Twenty times a year, a guide robot needs a shelf in its base for the control board and two motor drivers, together under 1 kg. Positions are ahead of the wheel axle and to each side of the centreline. Four M4 pillars carry the shelf, at 215 mm ahead and 28 mm out, and at 112 mm ahead and 186 mm out. The board, 200 by 140 mm, has M3 fixings 95 mm out at 70, 135 and 200 mm ahead, and 32 mm out at 70 and 200 mm. Each driver, 60 by 98 mm, has two M3 fixings 148 mm out, at 52 and 140 mm ahead. At the shelf's height the mast's gussets reach 36 mm ahead of the axle. The tyres' inner faces are 209 mm out and rise past the shelf up to 46 mm ahead. A cover with a round opening of 272 mm radius must drop over it all.

With so little weight on four pillars, a flat sheet is enough: 1.9 mm aluminium 5052, laser-cut, with no folds. It is 404 mm wide and 187 mm deep.

The neighbours draw its outline. The rear edge stops 38 mm ahead of the axle, just clear of the gussets. The sides stand 202 mm out, and the rear corners are cut back to 182 mm, which leaves about 20 mm where the tyres rise past. The front corners are cut off too, so that no corner lies more than about 250 mm from the centre and the cover's opening passes with 20 mm to spare.

The fourteen holes for the electronics are all 4.2 mm. They take pressed-in M3 standoffs under the board and clinch nuts under the drivers, so every unit can be changed from above without holding a nut below. These seats are drilled, because pressed parts need a truer hole than the four 4.5 mm ones for the pillars.

The model, in build123d:

```python
"""Deck."""

from build123d import *

SHEET = 1.9
CLEAR = {3: 3.4, 4: 4.5, 5: 5.5, 6: 6.6, 8: 9}
SIDES = (1, -1)  # left, right
DECK_EDGE = [(110, -225), (202, -148), (202, -70), (182, -38)]
DECK_PILLARS = [(s * x, y) for s in SIDES for x, y in ((28, -215), (186, -112))]
STANDOFF_D = 4.2
MAIN_BOARD_Y = -135
MAIN_HOLES = [(s * x, y) for s in SIDES for x, y in ((95, 65), (95, 0), (95, -65), (32, 65), (32, -65))]
DRIVER_X = 148
DRIVER_Y = -96
DRIVER_HOLES = 88


def corners(w, h):
    return [(a * w / 2, b * h / 2) for a in SIDES for b in SIDES]


def pierce(d, points):
    """Round holes in the sketch at hand."""
    with Locations(*points):
        Circle(d / 2, mode=Mode.SUBTRACT)


MAIN_STANDOFFS = [(x, y + MAIN_BOARD_Y) for x, y in MAIN_HOLES]
DRIVER_BOLTS = [(x, y + DRIVER_Y) for x, y in corners(2 * DRIVER_X, DRIVER_HOLES)]

with BuildPart() as part:
    with BuildSketch() as outline:
        Polygon(*DECK_EDGE, *[(-x, y) for x, y in DECK_EDGE[::-1]], align=None)
        fillet(outline.vertices(), 8)
        pierce(CLEAR[4], DECK_PILLARS)
        pierce(STANDOFF_D, MAIN_STANDOFFS + DRIVER_BOLTS)
    extrude(amount=SHEET)

result = part.part
```
